- A levelling crank on a robot's elbow: it passes the tilting moment of the load from one link to another.
- Datum: the elbow axis and the crank's link-side face; x forward, z up, depth outward.
- Elbow: a fixed 35 mm pin enters from the link side. Two 32007 bearings (62 mm outside) lie either side of a circlip at depth 24 to 26. A 7 mm seal starts at 0; a 75 × 8 mm cap ends at 58.
- Link pins: at (263, 170) and (−345, 175), 35 mm, pressed in and pointing to the links. Their 50 × 8 mm heads start at depth 38.
- Cable bracket: two M8 screws at (140, 125) and (190, 150), seat at depth 42.
- Links run 2 mm from the datum face.
- Worst load: 4,500 N m between the links, with 28 kN on the rear pin and 43 kN on the elbow's.
- 120 a year.

Three parallel pivots in one stiff plate suit a sand casting in ductile iron, bored at all three eyes in one set-up so that the axes stay parallel.

The elbow hub is 100 mm across and 58 mm long, which after draft leaves about 11.5 mm of wall round the cap. The pin bosses are 92 mm across and 46 mm long: 38 mm of press seat plus a recess that hides the pin's head.

Between them the body is 38 mm thick and tapers from the hub to both pins. Halfway along the rear arm it is about 130 mm deep. Even the whole 4,500 N m there would give only about 45 MPa. The rear link's 28 kN acts 27 mm inside the datum face, 49 mm from the middle of this section: that bends the plate sideways for up to 53 MPa more, and the direct pull adds 7 MPa. The sum of about 105 MPa is under half the yield point of the usual ductile irons (250 MPa or more), so strength is no concern and stiffness keeps the load level. A pocket 24 mm deep on the outer face takes weight out of the rear arm and leaves a 14 mm web.

The body's outer face lies at depth 42, where the bracket's two M8 threads are cut. Two 6.6 mm holes take the screws that hold the casting for boring.

CAD program (build123d, mm):

```python
"""Crank. x and z start on the elbow axis; the brief's depth 0 is y = 182 here, and depth grows with y."""

import math
from collections import defaultdict, namedtuple
from functools import cache
from build123d import *

REAR_CRANK, FRONT_CRANK = (-345, 175), (263, 170)   # short sides of the two parallelograms
DRAFT = 1.5
Round = namedtuple("Round", "x y r")         # an outline runs round this circle (r < 0: a hollow)
Corner = namedtuple("Corner", "x y r")       # an outline turns at this point, rounded by r
Spot = namedtuple("Spot", "at out")          # a place on a face, and the way out of that face


def polar(radius, angle, centre=(0, 0)):
    return centre[0] + radius * math.cos(math.radians(angle)), centre[1] + radius * math.sin(math.radians(angle))


def disc(d, centre=(0, 0)):
    return [Round(*centre, d / 2)]


def far(y, points):
    return [Spot((x, y, z), (0, 1, 0)) for x, z in points]


def lifted(spots, by):
    return [Spot(tuple(a + by * o for a, o in zip(s.at, s.out)), s.out) for s in spots]


PITCH = {3: 0.5, 4: 0.7, 5: 0.8, 6: 1, 8: 1.25, 10: 1.5, 12: 1.75, 16: 2}
LEAD_IN = 0.8
HOLD_HOLE = 6.6                              # through a casting, for the screws that hold it while it is bored
EYE, EYE_LENGTH, EYE_GAP, BOSS_LENGTH = 92, 58, 2, 46
PIN = 35
PIN_HEAD = 50
PIN_HEAD_HEIGHT = 8
BEARING_WIDTH = 18
CUP_SEAT = 61.95
CIRCLIP, CIRCLIP_GROOVE, CIRCLIP_GROOVE_WIDTH = 2, 65, 2.15      # DIN 472 for a 62 bore: both cups stand on it
CAP = 75
CAP_DEPTH = 8
NUT_AT = 3
NUT_HEIGHT = 11
FIRST_SEAT = NUT_AT + NUT_HEIGHT + BEARING_WIDTH        # depth of the circlip under the cap face
SECOND_SEAT = FIRST_SEAT + CIRCLIP
POST_Y = 62                                  # cap face of the pivots at the links' other ends
LINK_Y = POST_Y + EYE_LENGTH + EYE_GAP       # cap face of both links
CRANK_Y = LINK_Y + EYE_LENGTH + EYE_GAP      # near face of the crank's bosses
CRANK_CAP_Y = CRANK_Y + EYE_LENGTH
CRANK_BODY, CRANK_PARTING, CRANK_HUB = (CRANK_Y + 4, CRANK_Y + BOSS_LENGTH - 4), CRANK_Y + 14, 100
CRANK_OUTLINE = [Round(0, 0, 78), Round(*FRONT_CRANK, EYE / 2 - 6), Corner(0, 104, 520), Round(*REAR_CRANK, EYE / 2 - 6)]
CRANK_BRACKET_POINTS = [(140, 125), (190, 150)]
SIDE = Plane.XZ                              # sketches across the arm's plane; its normal is -y


def tangent(a, b):
    """Heading of the straight that leaves circle a and meets circle b."""
    lean = (b.r - a.r) / math.hypot(b.x - a.x, b.y - a.y)
    return math.atan2(b.y - a.y, b.x - a.x) - math.asin(round(lean) if abs(abs(lean) - 1) < 1e-9 else lean)


def swing(before, after):
    return (after - before + math.pi) % math.tau - math.pi


def rounds(outline, closed=True):
    """An outline, counter-clockwise, as the circles that it runs round."""
    if len(outline) == 1:
        return list(outline)
    bare = [Round(c.x, c.y, 0) if isinstance(c, Corner) else c for c in outline]
    ways = [tangent(a, b) for a, b in zip(bare, bare[1:] + bare[:1])]
    found = []
    for k, c in enumerate(outline):
        if isinstance(c, Corner) and c.r and (closed or 0 < k < len(outline) - 1):
            turn = swing(ways[k - 1], ways[k])
            r, inward = math.copysign(c.r, turn), ways[k - 1] + turn / 2 + math.pi / 2
            found.append(Round(*polar(r / math.cos(turn / 2), math.degrees(inward), c), r))
        else:
            found.append(bare[k])
    return found


Run = namedtuple("Run", "start end centre r heading turn")      # a straight (turn 0) or an arc


def runs(outline, inset=0, closed=True):
    """The straights and arcs of an outline, moved to its left by inset."""
    circles = [Round(c.x, c.y, c.r - inset) for c in rounds(outline, closed)]
    on = lambda c, heading: polar(c.r, math.degrees(heading) - 90, c)
    if len(circles) == 1:
        return [Run(on(circles[0], a), on(circles[0], a + math.pi), circles[0][:2], circles[0].r, a, math.pi) for a in (0, math.pi)]
    pairs = list(zip(circles, circles[1:] + circles[:closed]))
    ways, found = [tangent(a, b) for a, b in pairs], []
    for k, (a, b) in enumerate(pairs):
        found.append(Run(on(a, ways[k]), on(b, ways[k]), None, 0, ways[k], 0))
        if closed or k < len(pairs) - 1:
            after = ways[(k + 1) % len(ways)]
            turn = (after - ways[k]) % math.tau if b.r > 0 else -((ways[k] - after) % math.tau)
            found.append(Run(on(b, ways[k]), on(b, after), b[:2], b.r, ways[k], turn))
    return found


def length_of(run):
    return run.r * run.turn if run.turn else math.dist(run.start, run.end)


def point_on(run, share):
    """Point and heading at that share of a run."""
    heading = run.heading + run.turn * share
    if run.turn:
        return polar(run.r, math.degrees(heading) - 90, run.centre), heading
    return polar(length_of(run) * share, math.degrees(heading), run.start), heading


def edges_of(path, z=0):
    return [Edge.make_three_point_arc((*r.start, z), (*point_on(r, 0.5)[0], z), (*r.end, z)) if r.turn else Edge.make_line((*r.start, z), (*r.end, z))
            for r in path if length_of(r) > 1e-6]


def wire(outline, inset=0, z=0):
    if len(outline) == 1:
        return Wire([Edge.make_circle(outline[0].r - inset, Plane((outline[0].x, outline[0].y, z)))])
    return Wire(edges_of(runs(outline, inset), z))


def drafted(outline, low, high, parting, edge=(0, 0), inset=0, plane=Plane.XY, draft=DRAFT):
    """A cast body from low to high: widest at the parting, drafted away from it, its two end edges rounded."""
    widest = min(max(parting, low), high)
    solid = Solid.make_loft([wire(outline, inset + abs(z - widest) * math.tan(math.radians(draft)), z) for z in sorted({low, widest, high})], ruled=True)
    for z, r in zip((low, high), edge):
        if r:
            solid = solid.fillet(r, [e for e in solid.edges() if abs(e.start_point().Z - z) + abs((e @ 0.5).Z - z) < 1e-4])
    return plane * solid


def slab(outline, y0, y1, parting, edge=(0, 0), inset=0):
    """The same across the arm's plane, from y0 to y1."""
    return drafted(outline, -y1, -y0, -parting, edge[::-1], inset, SIDE)


def blended(solid, r, where=lambda at: True):
    """Fillets a casting's inside corners: all, or those whose middle lies where asked."""
    sides, corners = defaultdict(list), []
    for face in solid.faces():
        for edge in face.edges():
            sides[edge].append(face)
    for edge, faces in sides.items():
        if len(faces) == 2 and where(edge @ 0.5):
            a, b = (face.normal_at(edge @ 0.5) for face in faces)
            corners += [edge] * (a.dot(b) < 0.96 and solid.is_inside(edge @ 0.5 + (a - b).normalized() * 0.2))
    return solid.fillet(r, corners)


def place(spot, spin=0):
    across = (0, 1, 0) if abs(spot.out[0]) > 0.999 else (1, 0, 0) if abs(spot.out[0]) < 1e-9 else Vector(0, 0, 1).cross(Vector(spot.out)) if abs(spot.out[2]) < 1e-9 else (0, 1, 0)
    return Plane(spot.at, across, spot.out).location * Rot(0, 0, spin)


def turned_solid(profile):
    """A solid of revolution about z through (diameter, z)."""
    return Solid.revolve(Face(Wire.make_polygon([(d / 2, 0, z) for d, z in profile])), 360, Axis.Z)


def bore(spots, *steps, lead=0, over=0):
    """Stepped holes: each step is (diameter, depth under the face). over: they also clear what stands above the face."""
    mouth = steps[0][0] + 2 * lead
    profile, depth = [(0, over), (mouth, over)] + [(mouth, 0)] * bool(over and lead), lead
    for k, (d, to) in enumerate(steps):
        profile += [(d, -depth)] * bool(k or lead) + [(d, -to)]
        depth = to
    tool = turned_solid(profile + [(0, -depth)])
    add([place(s) * tool for s in spots], mode=Mode.SUBTRACT)


def drilled_depth(d, depth):
    return depth + math.ceil(2 * PITCH[d])


def tapped(spots, d, depth, over=0):
    bore(spots, (d, depth), (round(d - PITCH[d], 1), drilled_depth(d, depth)), over=over)


def all_tapped(sets):
    for spots, d, depth in sets:
        tapped(spots, d, depth)


def bearing_eye(spot):
    """Cap recess, and one bore for both cups with the circlip's groove between them."""
    bore([spot], (CAP, CAP_DEPTH), (CUP_SEAT, FIRST_SEAT), (CIRCLIP_GROOVE, FIRST_SEAT + CIRCLIP_GROOVE_WIDTH), lead=LEAD_IN)
    bore([Spot(lifted([spot], -EYE_LENGTH)[0].at, tuple(-o for o in spot.out))], (CUP_SEAT, EYE_LENGTH - SECOND_SEAT), lead=LEAD_IN)


def pin_eye(spot):
    """The pin's press seat, with a recess for its head."""
    bore([spot], (PIN_HEAD + 2, PIN_HEAD_HEIGHT), (PIN, BOSS_LENGTH), lead=LEAD_IN)


CRANK_POCKET = [Corner(-52, 36, 14), Corner(-20, 94, 14), Corner(-268, 146, 6)]


@cache
def crank_body():
    with BuildPart() as part:
        add(slab(CRANK_OUTLINE, *CRANK_BODY, CRANK_PARTING, (5, 5)))
        add(slab(CRANK_POCKET, CRANK_PARTING + 4, CRANK_BODY[1] + 1, CRANK_BODY[1] + 1, (3, 0)), mode=Mode.SUBTRACT)
        add([slab(disc(EYE, p), CRANK_Y, CRANK_Y + BOSS_LENGTH, CRANK_PARTING, (2, 2)) for p in (FRONT_CRANK, REAR_CRANK)])
        add(slab(disc(CRANK_HUB), CRANK_Y, CRANK_CAP_Y, CRANK_PARTING, (2, 2)))
    return blended(part.part.solid(), 3)


CRANK_HOLES = [(-150, 104), (62, 58)]        # they hold it for boring
CRANK_TAPS = [(far(CRANK_BODY[1], CRANK_BRACKET_POINTS), 8, 16)]

with BuildPart() as part:
    add(crank_body())
    bearing_eye(far(CRANK_CAP_Y, [(0, 0)])[0])
    for spot in far(CRANK_Y + BOSS_LENGTH, [FRONT_CRANK, REAR_CRANK]):
        pin_eye(spot)
    all_tapped(CRANK_TAPS)
    bore(far(CRANK_BODY[1], CRANK_HOLES), (HOLD_HOLE, 40))

result = part.part
```
